- Closes the gap along the edges of a stack of busbars in a metal housing, against dust and splashing, and cushions the bars.
- Datum: middle of the stack's edge at mid-length; x across, y along.
- Stack: 18 mm thick. Its film-wrapped edges lie 4 mm from a flat housing plate; one bare earth bar at the side lies 4.5 mm from it.
- Aluminium webs 4 mm thick stand against both sides of the stack and end, sawn, at y = ±398 mm.
- Steel flanges lap the web ends up to y = ±402, with their inner edges at x = ±10.5.
- The bars begin to spread sideways at y = ±404. Their film must not rub on the sawn ends.
- The seal must stay in place while the housing is closed round it. About 50 K of warming in use.
- 12,000 a year.

A soft strip can take up the uneven edges, so I die cut it from self-adhesive closed-cell EPDM sponge. The adhesive holds it on the bar edges until the plate comes down.

At 6 mm thick it is squeezed to 4 mm over the wrapped bars, 33%, and to 4.5 mm over the earth bar, 25%. The strip is 20 mm wide in an 18 mm gap, so each web also squeezes it by 1 mm and the long seams beside the stack are closed.

This width runs for 804 mm, level with the front of the steel flanges. There each end widens into a tongue of 26 mm, as wide as the stack and both webs together. The tongue reaches 8 mm further at its middle and 3 mm at its sides, with a rounded front, and keeps the spreading film off the sawn metal.

CAD program (build123d, mm):

```python
"""Throat seal. Cushions the bar edges and seals the long seams; its tongues keep the wraps off the sawn ends."""

from build123d import *

LENGTH = 800
BAR_THICK = 3
EARTH_THICK = 1.5
WRAP = 0.5
LINER = 0.25
STACK_PITCH = BAR_THICK + 2 * WRAP
STACK = 4 * STACK_PITCH + 2 * LINER + EARTH_THICK
GUARD_THICK = 2
SEAL_THICK, SEAL_WIDTH = 6, STACK + 2  # sponge; the bar edges squeeze it to 4, and each web by 1
TONGUE_WIDTH, TONGUE_SIDE, TONGUE_REACH = 26, 3, 8
SEALED_LENGTH = LENGTH + 2 * GUARD_THICK  # over the guards' flanges

with BuildPart() as seal:
    with BuildSketch():
        with BuildLine():
            x, y = TONGUE_WIDTH / 2, SEALED_LENGTH / 2
            Polyline((-x, y + TONGUE_SIDE), (-x, y), (x, y), (x, y + TONGUE_SIDE))
            ThreePointArc((x, y + TONGUE_SIDE), (0, y + TONGUE_REACH), (-x, y + TONGUE_SIDE))
        make_face()
        mirror(about=Plane.XZ)
        Rectangle(SEAL_WIDTH, SEALED_LENGTH)
    extrude(amount=SEAL_THICK)

result = seal.part
```
